This part carries all others in a two-jaw air gripper on a robot arm; 3,000 are needed a year. Measured from the middle of its mounting face, two 16 mm pistons sweep 45 mm along the length, 26 mm down and 12.5 mm to each side, between 19.2 mm covers held by 17 mm circlips; two 10 mm racks slide in 12 mm bushes, 9.5 mm down and 11.3 mm to each side, with a 17.6 mm pinion on a 6 mm axle between them. M5 ports on the front, 44 mm apart at piston height, each feed one end of the near cylinder and the opposite end of the far one, at 0.7 MPa (proof 1.2). It takes M5 screws at 70 x 42 mm, M5 through bolts 75 mm apart, a 23 mm spigot, 3 mm dowels 42 mm apart, two M5 screws in the back 58 mm apart, and 4 mm switches. The jaws close to 52 mm from the middle.

Everything long runs one way, so I extrude the body in 6063-T6 and saw it to 90 mm, which leaves 7 mm to each closed jaw. The die gives the switch grooves, the cored bores and two 3 mm galleries in the web between the cylinders, with 2.6 mm of wall between them. Drillings of 2 mm, tilted 5 degrees, join each gallery to its cylinder ends. The bolt holes cross the galleries, so the plug balls sit inboard of them.

The air enters each cylinder in a shallow vee, which spares the piston seal at assembly. A 30 degree cone leads each cover's O-ring into the bore.

The pinion drops in through the 23 mm centring recess, and its cover then closes the pocket below. The axle hole stops 1.4 mm above the upper gallery. The cylinders are honed last, after all cross holes, and the body is anodised for wear.

The model, in build123d:

```python
"""Body."""

from math import radians, tan
from build123d import *

RACK_DROP, BORE_DROP = 9.5, 26  # rack and cylinder axes, below the mounting face
RACK_Y, BORE_Y = 11.3, 12.5  # the same, from the middle
FINE_EDGE = 0.2
EDGE = 0.3
RAMP = 30  # degrees, wherever an edge passes a seal or a bush
RAMP_RUN = 1 / tan(radians(RAMP))  # length of a ramp for each mm of its height
DRILL_POINT, JIG_DRILL_POINT, FLAT_POINT = 140, 118, 180
M5 = (5, 0.8)
TAP_RUN_OUT = 1.6  # pitches of core hole under a blind thread
BODY_L, BODY_H, BODY_CHAMFER = 90, 39, 0.5
BODY_W = 55
END = BODY_L / 2
SLOT_D, SLOT_NECK, SLOT_SINK, SLOT_FLARE, SLOT_OFFSET = 4.3, 3.4, 3.1, 0.4, 6.2  # grooves for 4 mm round switches
BORE_D = 16  # H7, honed to Ra 0.4 and anodised
CLIP_BORE, CLIP_GROOVE_D, CLIP_GROOVE_W, CLIP_LAND = 17, 17.8, 1.1, 1.2  # DIN 472 17 x 1
CLIP_DEPTH = CLIP_LAND + CLIP_GROOVE_W
UNDERCUT_D, UNDERCUT_RAMP = 17, 14  # the air enters each bore in a shallow vee, where the piston seal clears the holes on its way in
GUIDE_D = 12  # H7, reamed through in one pass
COLLAR_SEAT_D, COLLAR_SEAT_DEPTH = 13.3, 7  # each rack bush passes this freely and stops on its floor
DUST_GROOVE_D, DUST_GROOVE_W, DUST_LAND = 14.4, 3, 2.8
PORT_PITCH, PORT_DEPTH = 44, 4.5  # M5 x 0.8 air ports: the left one closes, the right one opens; flat floors start the cross drill
MOUNT_X, MOUNT_Y, MOUNT_DEPTH = 70, 42, 10  # M5 in the mounting face
THROUGH_PITCH, THROUGH_D = 75, 5.5  # for M5 bolts
SIDE_PITCH, SIDE_DEPTH = 58, 7  # M5 in the back
DOWEL_D, DOWEL_DEPTH, DOWEL_SLOT_L = 3, 3, 4  # hole and slot for ISO 2338 dowels
RECESS_D, RECESS_FREE, RECESS_DEPTH = 23, 1, 4.3  # centring recess
TOP_GROOVE_D, TOP_GROOVE_W = 24.1, 1.3  # DIN 472 23 x 1.2
TOP_CLIP_DEPTH = RECESS_FREE + TOP_GROOVE_W
LID_SEAT_D, LID_MOUTH_D = 22.4, 22.9  # the pinion cover's seat is stepped in, so that its O-ring passes the circlip groove freely
POCKET_D, POCKET_DEPTH = 19, 14.1  # room for the pinion
AXLE_HOLE_D, AXLE_HOLE_DEPTH = 6, 19.7  # H7; the axle is pressed down onto its flat floor
REAM_STOCK, REAM_RUN_OUT = 0.2, 0.6  # the drill is this much smaller and goes this much deeper
GALLERY_D, GALLERY_OFFSET = 3, 2.8
LINK_D, LINK_TILT = 2, 5  # cross drillings, off centre in the floor of each port; they fill a stroke in well under 0.2 s
BALL_SEAT_D = 3.95
BALL_WAY_D, BALL_WAY_DEPTH, GALLERY_SEAT_DEPTH = 4.2, 10.5, 15  # gallery plugs lie inboard of the bolt holes
BACK_SEAT_DEPTH = 3.6
FLANGE_D = 16.9
FLANGE_T = 1.5
BOTH = (1, -1)
CYLINDERS = [(side * BORE_Y, -BORE_DROP) for side in BOTH]  # y, z on the body
GUIDES = [(side * RACK_Y, -RACK_DROP) for side in BOTH]
GALLERIES = [(0, -BORE_DROP + side * GALLERY_OFFSET) for side in BOTH]
PORTS = [(side * PORT_PITCH / 2, -BORE_DROP) for side in BOTH]  # x, z on the body
SWITCH_SLOTS = [(side * (BODY_W / 2 - SLOT_SINK), -BORE_DROP + k * SLOT_OFFSET) for side in BOTH for k in BOTH]  # y, z
FRONT_LINKS = [(up * PORT_PITCH / 2, -1, up) for up in BOTH]  # x, the side drilled from, the gallery reached
BACK_LINKS = [(-x, -side, up) for x, side, up in FRONT_LINKS]
SIDE_HOLES = [(side * SIDE_PITCH / 2, -RACK_DROP) for side in BOTH]
MOUNT_HOLES = [(a * MOUNT_X / 2, b * MOUNT_Y / 2) for a in BOTH for b in BOTH]  # x, y on the body
THROUGH_HOLES = [(side * THROUGH_PITCH / 2, 0) for side in BOTH]
DOWEL_HOLE, DOWEL_SLOT = (0, MOUNT_Y / 2), (0, -MOUNT_Y / 2)


def point_length(d, angle=DRILL_POINT):
    """Length of a drill's point."""
    return d / 2 / tan(radians(angle / 2))


def core_depth(thread, depth):
    """Depth of the full core diameter under a blind thread."""
    return depth + TAP_RUN_OUT * thread[1]


def on_link(link, depth):
    """The point on a cross drilling's axis at that depth under the body's side."""
    x, side, up = link
    y = BODY_W / 2 - depth
    return Vector(x, side * y, -BORE_DROP + up * (GALLERY_OFFSET - y * tan(radians(LINK_TILT))))


PORT_FLOOR = core_depth(M5, PORT_DEPTH)
BACK_FLOOR = BACK_SEAT_DEPTH + REAM_RUN_OUT + point_length(BALL_SEAT_D - REAM_STOCK)
BACK_SEATS = [(link[0], on_link(link, BACK_FLOOR).Z) for link in BACK_LINKS]  # x, z; each seat's cone centres the cross drill
CROSS_DRILLINGS = [(on_link(link, floor - 1), on_link(link, BODY_W / 2)) for links, floor in ((FRONT_LINKS, PORT_FLOOR), (BACK_LINKS, BACK_FLOOR)) for link in links]  # from, to


def half_section(points, at=Plane.XY):
    """A sketch of (diameter, z) corners, beside the z axis of the plane at."""
    with BuildSketch(Plane(at.origin, x_dir=at.x_dir, z_dir=-at.y_dir)) as sketch:
        Polygon(*[(d / 2, z) for d, z in points], align=None)
    return sketch.sketch


def bore(mouth, inward, *points):
    """Cuts a round hole of (diameter, depth) corners."""
    d, depth = points[-1]
    floor = [(0, depth)] if d else []
    revolve(half_section([(0, 0), *points, *floor], Plane(mouth, z_dir=inward)), Axis(mouth, inward), mode=Mode.SUBTRACT)


def mouth_of(d, size=EDGE):
    return [(d + 2 * size, 0), (d, size)]


def drilled_end(d, depth, angle=DRILL_POINT):
    return [(d, depth), (0, depth + point_length(d, angle))]


def tapped(thread, depth, sink=EDGE, point=DRILL_POINT):
    """Corners of a blind tapped hole."""
    d, core = thread[0], thread[0] - thread[1]
    return [*mouth_of(d, sink), (d, depth), (core, depth), *drilled_end(core, core_depth(thread, depth), point)]


def reamed_end(d, depth, point=DRILL_POINT):
    """Corners at the bottom of a blind reamed hole."""
    return [(d, depth), (d - REAM_STOCK, depth), *drilled_end(d - REAM_STOCK, depth + REAM_RUN_OUT, point)]


def body_outline(grooved=True):
    """The extruded outline across X, with or without its four switch grooves."""
    with BuildSketch() as outline:
        Rectangle(BODY_W, BODY_H, align=(Align.CENTER, Align.MAX))
        chamfer(outline.vertices(), BODY_CHAMFER)
        for side in BOTH if grooved else ():
            with Locations(*[Location((side * BODY_W / 2, -BORE_DROP + k * SLOT_OFFSET), 90 * side) for k in BOTH]):
                Rectangle(SLOT_NECK, SLOT_SINK, align=(Align.CENTER, Align.MIN), mode=Mode.SUBTRACT)
                Trapezoid(SLOT_NECK + 2 * SLOT_FLARE, SLOT_FLARE, 45, align=(Align.CENTER, Align.MIN), mode=Mode.SUBTRACT)
                with Locations((0, SLOT_SINK)):
                    Circle(SLOT_D / 2, mode=Mode.SUBTRACT)
    return outline.sketch


with BuildPart() as body:
    extrude(Plane.YZ * body_outline(grooved=False), END, both=True)
    chamfer(body.faces().filter_by(Axis.X).edges(), FINE_EDGE)
    extrude(Plane.YZ * body_outline(), END, both=True, mode=Mode.INTERSECT)
    # through bores: cylinders, rack guides, air galleries
    with BuildSketch(Plane.YZ):
        for places, d in ((CYLINDERS, BORE_D), (GUIDES, GUIDE_D), (GALLERIES, GALLERY_D)):
            with Locations(*places):
                Circle(d / 2)
    extrude(amount=END, both=True, mode=Mode.SUBTRACT)
    # both ends: cover seats with circlip grooves, air undercuts, collar seats behind dust ring grooves, ball seats
    seat, dust_end = CLIP_DEPTH + FLANGE_T, DUST_LAND + DUST_GROOVE_W
    inlet, flank = END - PORT_PITCH / 2, (UNDERCUT_D - BORE_D) / 2 / tan(radians(UNDERCUT_RAMP))
    for end in BOTH:
        inward = (-end, 0, 0)
        for y, z in CYLINDERS:
            bore((end * END, y, z), inward, *mouth_of(CLIP_BORE), (CLIP_BORE, CLIP_LAND), (CLIP_GROOVE_D, CLIP_LAND), (CLIP_GROOVE_D, CLIP_DEPTH),
                 (CLIP_BORE, CLIP_DEPTH), (CLIP_BORE, seat), (FLANGE_D, seat), (BORE_D, seat + (FLANGE_D - BORE_D) / 2 * RAMP_RUN),
                 (BORE_D, inlet - flank), (UNDERCUT_D, inlet), (BORE_D, inlet + flank))
        for y, z in GUIDES:
            bore((end * END, y, z), inward, *mouth_of(COLLAR_SEAT_D), (COLLAR_SEAT_D, DUST_LAND), (DUST_GROOVE_D, DUST_LAND), (DUST_GROOVE_D, dust_end), (COLLAR_SEAT_D, dust_end),
                 (COLLAR_SEAT_D, COLLAR_SEAT_DEPTH), (GUIDE_D + 2 * FINE_EDGE, COLLAR_SEAT_DEPTH), (GUIDE_D, COLLAR_SEAT_DEPTH + FINE_EDGE * RAMP_RUN))
        for y, z in SWITCH_SLOTS:
            bore((end * END, y, z), inward, (SLOT_D + 2 * EDGE, 0), (0, SLOT_D / 2 + EDGE))
        for y, z in GALLERIES:
            bore((end * END, y, z), inward, (BALL_WAY_D, 0), (BALL_WAY_D, BALL_WAY_DEPTH), (BALL_SEAT_D, BALL_WAY_DEPTH + point_length(BALL_WAY_D - BALL_SEAT_D)),
                 *reamed_end(BALL_SEAT_D, GALLERY_SEAT_DEPTH))
    # mounting face: centring recess, seat for the pinion cover, pinion pocket, axle hole
    down = (0, 0, -1)
    bore((0, 0, 0), down, *mouth_of(RECESS_D), (RECESS_D, RECESS_FREE), (TOP_GROOVE_D, RECESS_FREE), (TOP_GROOVE_D, TOP_CLIP_DEPTH),
         (LID_SEAT_D, TOP_CLIP_DEPTH), (LID_SEAT_D, RECESS_DEPTH), (POCKET_D, RECESS_DEPTH), (POCKET_D, POCKET_DEPTH),
         (AXLE_HOLE_D + 2 * EDGE, POCKET_DEPTH), (AXLE_HOLE_D, POCKET_DEPTH + EDGE), *reamed_end(AXLE_HOLE_D, AXLE_HOLE_DEPTH, FLAT_POINT))
    # one cone leads the O-ring into the seat and the pinion into its pocket
    bore((0, 0, -TOP_CLIP_DEPTH), down, (LID_MOUTH_D, 0), (POCKET_D, (LID_MOUTH_D - POCKET_D) / 2 * RAMP_RUN))
    # mounting face: tapped holes, bolt holes, dowel hole and slot
    for x, y in MOUNT_HOLES:
        bore((x, y, 0), down, *tapped(M5, MOUNT_DEPTH))
    for x, y in THROUGH_HOLES:
        bore((x, y, 0), down, *mouth_of(THROUGH_D), (THROUGH_D, BODY_H))
    bore((*DOWEL_HOLE, 0), down, *mouth_of(DOWEL_D), *reamed_end(DOWEL_D, DOWEL_DEPTH))
    with BuildSketch():
        with Locations(DOWEL_SLOT):
            SlotOverall(DOWEL_SLOT_L, DOWEL_D, rotation=90)
    extrude(amount=-DOWEL_DEPTH, mode=Mode.SUBTRACT)
    # front: air ports; back: side mounting holes and ball seats
    for x, z in PORTS:
        bore((x, -BODY_W / 2, z), (0, 1, 0), *tapped(M5, PORT_DEPTH, point=FLAT_POINT))
    for x, z in SIDE_HOLES:
        bore((x, BODY_W / 2, z), (0, -1, 0), *tapped(M5, SIDE_DEPTH))
    for x, z in BACK_SEATS:
        bore((x, BODY_W / 2, z), (0, -1, 0), *mouth_of(BALL_SEAT_D), *reamed_end(BALL_SEAT_D, BACK_SEAT_DEPTH))
    # cross drillings through each cylinder end into its gallery
    for start, stop in CROSS_DRILLINGS:
        bore(start, stop - start, (LINK_D, 0), *drilled_end(LINK_D, (stop - start).length, JIG_DRILL_POINT))

result = body.part
```
